The aircraft's power distribution hangs below the centre, where four arms meet. It needs a removable cover against rain, salt and sun. We build 20 aircraft a year and will not pay for a mould.

Measure down from the plane of the arms' axes, and in plan from the centre, with −y forward. The arms are 82.55 mm tubes at 45° to x and y. An upper cover meets yours in the axis plane; it is an octagon 270 mm across with 70 mm corners. The plates inside are octagons 265 mm across. The lowest has its underside at 168.9 mm.

Two pillars with M5 threads stand above that plate at (−54.1, 121.3) and (54.1, −121.3).

Battery sockets, 30 × 14 mm, pass through at (±112, ±22). The arming lead leaves at (0, −118), and its 18 × 12 mm plug must pass too. The cover carries only its own weight.

With no load but weather and only 20 a year, this is a printed shell. ASA withstands sunlight, and paint covers the print. It is printed lying on its floor, so the walls rise without support.

The outside matches the upper cover: an octagon 270 mm across with 70 mm corners. Walls of 1.5 mm leave 1 mm round the inner plates. The floor is 2 mm thick and lies directly under the lowest plate, which makes the shell 170.9 mm deep. Its outer edge has a 1 mm chamfer.

At the rim, half-round notches 84.55 mm in diameter clear each arm by 1 mm, so the cover drops straight down with the arms in place. Two 5.5 mm holes in the floor take the screws into the pillars.

Four openings of 32 × 16 mm leave 1 mm round the battery sockets. A fifth, 20 × 14 mm, lets the arming plug through, so the cover comes off without cutting the lead.

The model, in build123d:

```python
"""Lower enclosure. Drawn bottom up."""

import math
from collections import namedtuple
from build123d import *

Bore = namedtuple("Bore", "at along d depth finish", defaults=[None])
PITCH = {3: 0.5, 4: 0.7, 5: 0.8, 6: 1, 8: 1.25}
CLEAR = {3: 3.4, 4: 4.5, 5: 5.5, 6: 6.6, 8: 9}
RUN_OUT = 3  # pitches of drilled hole under a thread
SIDES = (-1, 1)
Z = Vector(0, 0, 1)
ARM_D = 82.55
SHEET = 1.9
CLAMP_HALF = 52
CLAMP_BOLT = 47.5
ROOT_CLAMPS = (68, 124)
BOX, BOX_CORNER, BOX_WALL, BOX_ROOF, BOX_PLAY, PILLAR = 270, 70, 1.5, 2, 1, 110
CENTRE_HALF = CLAMP_HALF + SHEET
BOX_HEIGHT = CENTRE_HALF + PILLAR + BOX_ROOF
POWER_PLATE_T = 5
SOCKETS = [(u * 112, v * 22) for u, v in ((-1, -1), (1, -1), (1, 1), (-1, 1))]
SOCKET = (30, 14, 20)
ARMING_HOLE = (0, -118)
ARMING_PLUG = (18, 12, 40)


def drill(holes):
    """Cuts holes in the part that is being built. A thread is plain at its major diameter, with the drilled core running on under it."""
    for hole in holes:
        with Locations(Plane(hole.at, z_dir=hole.along)):
            Cylinder(hole.d / 2, hole.depth, align=(Align.CENTER, Align.CENTER, Align.MIN), mode=Mode.SUBTRACT)
            if hole.finish == "tap":
                Cylinder((hole.d - PITCH[hole.d]) / 2, hole.depth + RUN_OUT * PITCH[hole.d], align=(Align.CENTER, Align.CENTER, Align.MIN), mode=Mode.SUBTRACT)


def octagon(across, corner, radius=4):
    with BuildSketch() as outline:
        Rectangle(across, across)
        chamfer(outline.vertices(), corner)
        fillet(outline.vertices(), radius)
    return outline.sketch


def on_arms(r, y):
    """The same spot of every arm, in plan."""
    return [tuple(Vector(r, y).rotate(Axis.Z, heading))[:2] for heading in (45, 135, 225, 315)]


def box_outline(inset):
    return octagon(BOX - 2 * inset, BOX_CORNER - inset * (2 - math.sqrt(2)), max(6 - inset, 3))


ROOT_BOLTS = [(r, s * CLAMP_BOLT) for r in ROOT_CLAMPS for s in SIDES]
LOWER_PILLAR = ROOT_BOLTS[-2]
PLATE_PILLARS, COVER_PILLARS = (on_arms(*LOWER_PILLAR)[k::2] for k in (0, 1))  # the power plate stays on the first two when its cover is off


def enclosure(height, pillars):
    """An open shell that stands on its rim at z = 0, notched for the arms."""
    with BuildPart() as shell:
        extrude(box_outline(0), amount=height)
        chamfer(shell.edges().group_by(Axis.Z)[-1], 1)
        extrude(box_outline(BOX_WALL), amount=height - BOX_ROOF, mode=Mode.SUBTRACT)
        drill([Bore((0, 0, 0), (x, y, 0), ARM_D + 2 * BOX_PLAY, BOX) for x, y in on_arms(1, 0)])
        drill([Bore((x, y, height), -Z, CLEAR[5], BOX_ROOF) for x, y in pillars])
    return shell.part


height = BOX_HEIGHT + POWER_PLATE_T
with BuildPart() as shell:
    add(enclosure(height, [(x, -y) for x, y in COVER_PILLARS]))
    with BuildSketch(Plane.XY.offset(height)):
        with Locations(SOCKETS):
            Rectangle(SOCKET[0] + 2, SOCKET[1] + 2)
        with Locations((ARMING_HOLE[0], -ARMING_HOLE[1])):
            Rectangle(ARMING_PLUG[0] + 2, ARMING_PLUG[1] + 2)
    extrude(amount=-BOX_ROOF, mode=Mode.SUBTRACT)

result = shell.part
```
